A plain bush guides a 25 mm sliding rod in an aluminium collar, and side blows on the rod tend to work the bush upward. Design the piece that keeps it in. Taking the collar's top face as datum, there is a recess 36 mm in diameter and 3 mm deep; the bush, 25 mm inside and 28 mm outside, ends 3.3 mm down. The rod must not rub on your piece. It sits in the open under a conveyor, where hands and cleaning cloths reach it, and nothing may stand above the collar. There is no room for screws. 5,000 a year.

With no room for screws, the ring holds by a press fit: 36.06 mm outside in the 36 mm recess. It is 3 mm thick, so it ends flush with the collar.

The bore is 25.5 mm. That leaves 0.25 mm all round the rod, so the bush does the guiding, while the ring still covers part of the bush's 1.5 mm wall and blocks its way out.

Stainless 303 turns easily from hollow bar and needs no coating that pressing could scrape off. All edges have a 0.3 mm chamfer, which also starts the ring in its recess whichever way up it is fitted.

The model, in OpenSCAD:

```openscad
// Face ring. Pressed into the collar's mouth, it keeps the bush from working out.
//
// z = 0 is the ring's underside, on the recess's floor, 3 mm below the collar's top face.

$fn = 96;

edge = 0.3;
ring_d = 36;
ring_t = 3;
ring_press = 0.06;
rod_way_d = 25.5;

module ring() {
    r_in = rod_way_d / 2;
    r_out = (ring_d + ring_press) / 2;

    rotate_extrude()
        polygon([
            [r_in + edge, 0],
            [r_out - edge, 0],
            [r_out, edge],
            [r_out, ring_t - edge],
            [r_out - edge, ring_t],
            [r_in + edge, ring_t],
            [r_in, ring_t - edge],
            [r_in, edge]
        ]);
}

ring();
```
